- Job: clamps a switch's threaded bushing from behind a panel, and sets how far the bushing stands out in front.
- Thread: 15/32-32 UNS-2B (11.91 mm, pitch 0.794 mm), on a nickel-plated brass bushing 11.8 mm long.
- The same thread also holds panels up to 6 mm thick and a front fixing 2 mm thick, so no more than 3 mm is free here.
- The panel hole is 12.7 mm, and the bushing may sit 0.43 mm off its centre. The piece must still bear all round.
- Tool: 9/16 in spanner.
- It is supplied loose, and fitters may put it on either way round.
- Use: indoors, dry.
- Quantity: 200,000 a year.

The spanner fixes 14.3 mm across the flats. With the bushing 0.43 mm off centre, the flats still overlap the hole's edge by 7.15 − 6.35 − 0.43 = 0.37 mm.

A thickness of 2.0 mm gives 2.5 pitches of thread and leaves 1.8 mm of the bushing, less its chamfers, for adjustment with the thickest panel. Both faces have 20° bevels at the corners and 0.15 mm countersinks, so the nut starts easily either way round.

C260 brass is ductile enough to cold form from wire, which wastes far less metal than parting nuts from hexagonal bar. The nut is then trimmed to its hexagon, tapped and nickel plated to match the bushing.

The model, in OpenSCAD:

```openscad
// Hex nut.

$fn = 96;

THREAD_D = 11.91;
NUT_AF = 14.3;  // for a 9/16 spanner
NUT_H = 2.0;
NUT_SINK = 0.15;
NUT_BEVEL = 20;
NUT_CORNER = NUT_AF / sqrt(3);
NUT_DROP = (NUT_CORNER - NUT_AF / 2) * tan(NUT_BEVEL);

r = THREAD_D / 2;
eps = 0.01;

module nut() {
    // the bevels run on past the corners by eps
    rim = NUT_CORNER + eps;
    rim_drop = NUT_DROP + eps * tan(NUT_BEVEL);

    intersection() {
        rotate_extrude()
            polygon([
                [r, NUT_SINK], [r + NUT_SINK, 0], [NUT_AF / 2, 0], [rim, rim_drop], [rim, NUT_H - rim_drop],
                [NUT_AF / 2, NUT_H], [r + NUT_SINK, NUT_H], [r, NUT_H - NUT_SINK],
            ]);
        translate([0, 0, -eps])
            cylinder(r = NUT_CORNER, h = NUT_H + 2 * eps, $fn = 6);
    }
}

nut();
```
